This piece joins two leaning panels of a rover's hood along their shared corner, and ties them to the base plate. Both panels are 1.5 mm thick and screw on from outside with M2.5. The deck's underside is 216 mm above the base.

- **Side panel:** leans in 19.1°. Screws 10.5 mm from the corner, at 11, 35, 75, 123.5, 172 and 221.7 mm up its slope.
- **Rear panel:** leans in 30.1°. Screws 10 mm from the corner, at 11.5, 62, 107, 152, 197 and 242.6 mm up.
- **Base plate:** two M3 screws from below, 23.4 mm inward of the side panel's inner face and 31.5 and 46.5 mm along it from the inner corner.
- **Gasket:** 2 mm thick, on the base plate. It reaches 2.4 mm inward of the side panel's inner face and 4.8 mm inward of the rear panel's.
- **Insulation:** 5 mm thick, on both panels' inner faces, from 22 mm up their slopes and 28 mm from the corner.

Distances from the corner are level, from where the outer faces meet. The deck's frame stops 27 mm short of the corner. The hood weighs 5.4 kg, so a corner carries 13 N, and twice that on a jolt. No nuts can be reached inside. Two a year.

Twelve panel screws and two from below all need threads in one corner, with no access for nuts. A 3 mm sheet of 5052 gives an M2.5 screw more than six turns and an M3 screw six, so the threads are cut straight into the rail, in a jig.

The two leans put the panels' normals 80.5° apart, and the rail is bent by that angle. Its legs are 20 mm wide for most of their height, enough to hold the screw line and still clear of the deck's frame.

Near the base, the side leg widens and turns in to a foot, 30 mm wide, that lies flat on the plate and takes the two M3 screws. The foot sits beside the corner, not in it, so its bend doesn't run into the long one. The rail ends 0.5 mm below the deck. Laser and brake make it without tooling; 13 N a corner is little for this section.

CAD program (build123d, mm):

```python
"""Rear right rail, where it sits in the rover: x and y count from the rover's middle, the front is -y, the left is +x, and the ground is z = 0.
The shelf is the base plate's top, at z = 284."""

from math import atan, cos, degrees, radians, sin, tan
from build123d import *

SHELF_Z = 284
BASE_HALF_W = 235
BASE_HALF_L = 279
DECK_Z = 500
DECK_HALF_W = 160
DECK_FRONT = -181
DECK_REAR = 154
RISE = DECK_Z - SHELF_Z
FACES = {"front": ((0, -1, 0), BASE_HALF_L, -DECK_FRONT), "rear": ((0, 1, 0), BASE_HALF_L, DECK_REAR),
         "left": ((1, 0, 0), BASE_HALF_W, DECK_HALF_W), "right": ((-1, 0, 0), BASE_HALF_W, DECK_HALF_W)}
LEAN = {face: degrees(atan((base - top) / RISE)) for face, (_, base, top) in FACES.items()}
SLANT = {face: RISE / cos(radians(lean)) for face, lean in LEAN.items()}
PANEL_T = 1.5
EDGE_SCREWS = {"side": (11, 35, 75, 123.5, 172), "front": (11.5, 38.5, 86, 133.5, 181), "rear": (11.5, 62, 107, 152, 197)}
EDGE_INSET, TOP_INSET, SIDE_TOP_PITCH, END_TOP_PITCH = 10.5, 7, 33, 38
RAIL_T, RAIL_W, RAIL_FOOT_FROM, RAIL_FOOT_W, RAIL_FOOT_L, RAIL_FOOT_SCREWS = 3, 20, 24, 30, 22, ((7.5, 15), (22.5, 15))
BLANKET_FROM = 22
DOWN = (Align.CENTER, Align.CENTER, Align.MAX)
CUT = Mode.SUBTRACT


def shape_of(corners):
    """A face through corners, counter-clockwise; a third number rounds that corner."""
    if sum(a[0] * b[1] - b[0] * a[1] for a, b in zip(corners, [*corners[1:], corners[0]])) < 0:
        corners = corners[::-1]
    with BuildSketch() as sketch:
        Polygon(*[c[:2] for c in corners], align=None)
        for corner in corners:
            if len(corner) == 3:
                fillet(sketch.vertices().sort_by_distance(corner[:2])[0], corner[2])
    return sketch.sketch


def bend(root, width, angle, t, r=None):
    """Adds a bend to the sheet that is being built, and returns the plane in which the sheet goes on.
    root lies on the underside, its origin in the middle of the edge and y leading out; a positive angle folds up."""
    r = r or t
    hinge = Axis(root.from_local_coords((0, 0, t + r if angle > 0 else -r)), root.x_dir * (1 if angle > 0 else -1))
    edge = Face(Wire.make_polygon([root.from_local_coords(p) for p in ((-width / 2, 0, 0), (width / 2, 0, 0), (width / 2, 0, t), (-width / 2, 0, t))]))
    add(Solid.revolve(edge, abs(angle), hinge))
    turned = lambda v: v.rotate(Axis((0, 0, 0), hinge.direction), abs(angle))
    return Plane(hinge.position + turned(root.origin - hinge.position), x_dir=root.x_dir, z_dir=turned(root.z_dir))


def edge_of(plane, x, y, heading):
    """The root of a bend at x, y of a sheet, leading out at that heading."""
    return Plane(plane.from_local_coords((x, y, 0)), x_dir=plane.x_dir.rotate(Axis((0, 0, 0), plane.z_dir), heading - 90), z_dir=plane.z_dir)


def flange(plane, corners, t):
    add(Solid.extrude((plane * shape_of(corners)).face(), plane.z_dir * t))


def strip(width, length, r=0):
    tip = (r,) if r else ()
    return [(-width / 2, 0), (width / 2, 0), (width / 2, length, *tip), (-width / 2, length, *tip)]


def meeting(a, b, c):
    """The point that three planes share."""
    (n1, d1), (n2, d2), (n3, d3) = [(p.z_dir, p.z_dir.dot(p.origin)) for p in (a, b, c)]
    return (n2.cross(n3) * d1 + n3.cross(n1) * d2 + n1.cross(n2) * d3) / n1.dot(n2.cross(n3))


def seen_in(plane, point):
    local = plane.to_local_coords(Vector(point))
    return local.X, local.Y


def face_plane(face, depth=0):
    """A panel's outer face: x to the right as seen from outside, y up the slope from the shelf."""
    out, base = Vector(FACES[face][0]), FACES[face][1]
    normal = out * cos(radians(LEAN[face])) + Vector(0, 0, sin(radians(LEAN[face])))
    return Plane(out * base + Vector(0, 0, SHELF_Z), x_dir=Vector(0, 0, 1).cross(out), z_dir=normal).offset(-depth)


def level(z):
    return Plane.XY.offset(z)


def side_edge(end, s):
    """Where a side panel's face meets that end's, s up the slope; the front is positive."""
    _, base, top = FACES[end]
    return (base + (top - base) * s / SLANT["right"]) * (1 if end == "front" else -1)


def end_edge(end, s):
    return BASE_HALF_W + (DECK_HALF_W - BASE_HALF_W) * s / SLANT[end]


def panel_screws(panel):
    if panel == "side":
        top = SLANT["right"] - TOP_INSET
        ends = (("front", -1), ("rear", 1))
        return ([(side_edge(end, s) + way * EDGE_INSET, s) for end, way in ends for s in (*EDGE_SCREWS["side"], top)]
                + [(side_edge(end, top) + way * (EDGE_INSET + k * SIDE_TOP_PITCH), top) for end, way in ends for k in range(1, 5)])
    top = SLANT[panel] - TOP_INSET
    return ([(hand * (end_edge(panel, s) - EDGE_INSET + 0.5), s) for hand in (1, -1) for s in EDGE_SCREWS[panel]] + [(END_TOP_PITCH * k, top) for k in range(-3, 5)])


def on_face(face, u, s, out=0):
    """A place on a panel, looking out. On the sides u counts toward the front."""
    return face_plane(face).location * Pos(-u if face == "left" else u, s, out)


def panel_of(face):
    return "side" if face in ("left", "right") else face


def panel_screw_places(face):
    return [on_face(face, u, s) for u, s in panel_screws(panel_of(face))]


def rail_foot(end):
    """The root of the foot's bend on a right-hand rail, and the plane of the foot."""
    leg, way, turn = face_plane("right", PANEL_T), 1 if end == "front" else -1, 90 + LEAN["right"]
    u, s = seen_in(leg, meeting(leg, face_plane(end, PANEL_T), level(SHELF_Z)))
    u, setback = u - way * (RAIL_FOOT_FROM + RAIL_FOOT_W / 2), 2 * RAIL_T * tan(radians(turn / 2))
    root = edge_of(leg.offset(-RAIL_T), u, s + setback, 270)
    return root, Plane(leg.from_local_coords((u, s, 0)) + Vector(setback, 0, 0), x_dir=(0, -1, 0), z_dir=(0, 0, 1))


def rail_foot_screws(end):
    return [rail_foot(end)[1].from_local_coords((x - RAIL_FOOT_W / 2, y, 0)) for x, y in RAIL_FOOT_SCREWS]


end = "rear"
hand = "right"

way, antenna = (1 if end == "front" else -1), (end, hand) in (("front", "right"), ("rear", "left"))
side, across = face_plane("right", PANEL_T), face_plane(end, PANEL_T)
low, high = (meeting(side, across, level(z)) for z in (SHELF_Z, DECK_Z))
along, angle = (high - low).normalized(), side.z_dir.get_angle(across.z_dir)
setback, length = 2 * RAIL_T * tan(radians(angle / 2)), (high - low).length
start, stop = 6, length - (28 if antenna else 3)
inward = along.cross(side.z_dir) * -way
leg, (foot_root, _) = side.offset(-RAIL_T), rail_foot(end)

def leg_point(plane, inward, d, z):
    base = low + inward * d
    return seen_in(plane, base + along * ((z - base.Z) / along.Z))

fold = lambda t: low + inward * setback + along * t
(fu, fs), half = seen_in(leg, foot_root.origin), way * RAIL_FOOT_W / 2
with BuildPart() as rail:
    flange(leg, [leg_point(leg, inward, setback, SHELF_Z + 3), (fu + half + way * RAIL_T, leg_point(leg, inward, setback, SHELF_Z + 3)[1]), (fu + half + way * RAIL_T, fs + 2), (fu + half, fs + 2), (fu + half, fs),
                 (fu - half, fs), (fu - half, BLANKET_FROM - 1), leg_point(leg, inward, RAIL_W + 4, SHELF_Z + 19), leg_point(leg, inward, RAIL_W, SHELF_Z + 40),
                 leg_point(leg, inward, RAIL_W, DECK_Z - 0.5), leg_point(leg, inward, setback, DECK_Z - 0.5)], RAIL_T)
    root = Plane(fold((start + stop) / 2) - side.z_dir * RAIL_T, x_dir=(-inward).cross(side.z_dir), z_dir=side.z_dir)
    other = bend(root, stop - start, -angle, RAIL_T)
    top = (low + along * stop).Z if antenna else DECK_Z - 0.5
    points = [leg_point(other, other.y_dir, d, z) for d, z in ((RAIL_W, SHELF_Z + 5), (RAIL_W, top))]
    flange(other, sorted([(-(stop - start) / 2, 0), ((stop - start) / 2, 0)]) + sorted(points, reverse=True), RAIL_T)
    flange(bend(foot_root, RAIL_FOOT_W, -90 - LEAN["right"], RAIL_T), strip(RAIL_FOOT_W, RAIL_FOOT_L, 3), RAIL_T)
    with Locations(*rail_foot_screws(end)):
        Hole(3 / 2, depth=RAIL_T + 0.5)  # M3
    ends = [(u if (u > 0) == (way < 0) else -u, s) for u, s in panel_screws(end) if (u > 0) == ((hand == "left") == (way > 0))]
    near = [p for p in panel_screw_places("right") + [on_face(end, u, s) for u, s in ends] if (p.position - low).cross(along).length < RAIL_W]
    with Locations(*near):
        Cylinder(2.5 / 2, PANEL_T + RAIL_T + 0.2, align=DOWN, mode=CUT)  # M2.5

result = rail.part if hand == "right" else mirror(rail.part, Plane.YZ)
```
